Four M5 countersunk screws hold the two decks of a mobile robot's base, and each needs a washer that seats its head and spreads its pull. The screws thread into a 6 mm plate whose top is the datum. Two washers lie on a 2 mm sheet-metal deck, on a face 19 mm up. The other two lie on a 4 mm plastic deck, in a recess of 21 mm diameter and 1 mm depth, on a face 20 mm up. The holes in both decks are 5.5 mm. Under each screw the deck lies on a 2.3 mm plastic skirt, and the skirt on a metal spacer of 12 mm diameter and 5.5 mm bore, which stands on the plate. The washers stay in view and get stepped on. With four to a robot, 240 are needed a year, and one size should serve both decks with one length of stock screw.

Neither deck can hold the screw's cone itself. The sheet is thinner than the head, and the cone would wedge the plastic apart. The washer takes the cone and passes the load on through a flat face.

At 20 mm it drops into the 21 mm recess with 0.5 mm all round. Its face covers about 290 mm², so 1 kN of clamp puts only 3.4 MPa on the plastic deck. The skirt below is pressed harder: the spacer's end covers 89 mm², which makes 11 MPa. The screws are therefore tightened to about 1 N m, which gives that 1 kN, and no further.

It is 5 mm thick. The countersink for an 11.2 mm head goes 2.85 mm deep and leaves over 2 mm of metal below. The stack then measures 24 or 25 mm, so an M5 x 30 screw has 6 or 5 mm of thread in the plate. At the sheet-metal deck it ends flush with the plate's underside, and a screw at the long end of its tolerance shows about 0.4 mm below it.

It is turned from 6061-T6 and anodised. A 0.5 mm chamfer takes the sharp edge off the top.

CAD program (build123d, mm):

```python
"""Deck washer. z = 0 is its underside, which lies on the deck, 19 or 20 mm above the top of the plate."""

from build123d import *

Z = Vector(0, 0, 1)
UP, DOWN = (Align.CENTER, Align.CENTER, Align.MIN), (Align.CENTER, Align.CENTER, Align.MAX)
LEAD = 0.5
CLEAR = {3: 3.4, 4: 4.5, 5: 5.5, 6: 6.6, 8: 9}
DECK_WASHER_D = 20
DECK_WASHER_T = 5


def facing(point, way):
    """A place at point whose z looks along way."""
    return Location(Plane(Vector(point), z_dir=way))


def drill(points, way, d, depth, lead=0):
    with Locations(*[facing(p, -way) for p in points]):
        Cylinder(d / 2, depth, align=DOWN, mode=Mode.SUBTRACT)
        if lead:
            Cone(d / 2, d / 2 + lead, lead, align=DOWN, mode=Mode.SUBTRACT)


def countersink(points, way, m, depth):
    drill(points, way, CLEAR[m], depth, lead=(2.24 * m - CLEAR[m]) / 2)  # ISO 10642


with BuildPart() as part:
    Cylinder(DECK_WASHER_D / 2, DECK_WASHER_T, align=UP)
    chamfer(part.edges().group_by(Axis.Z)[-1], LEAD)
    countersink([(0, 0, DECK_WASHER_T)], -Z, 5, DECK_WASHER_T)

result = part.part
```
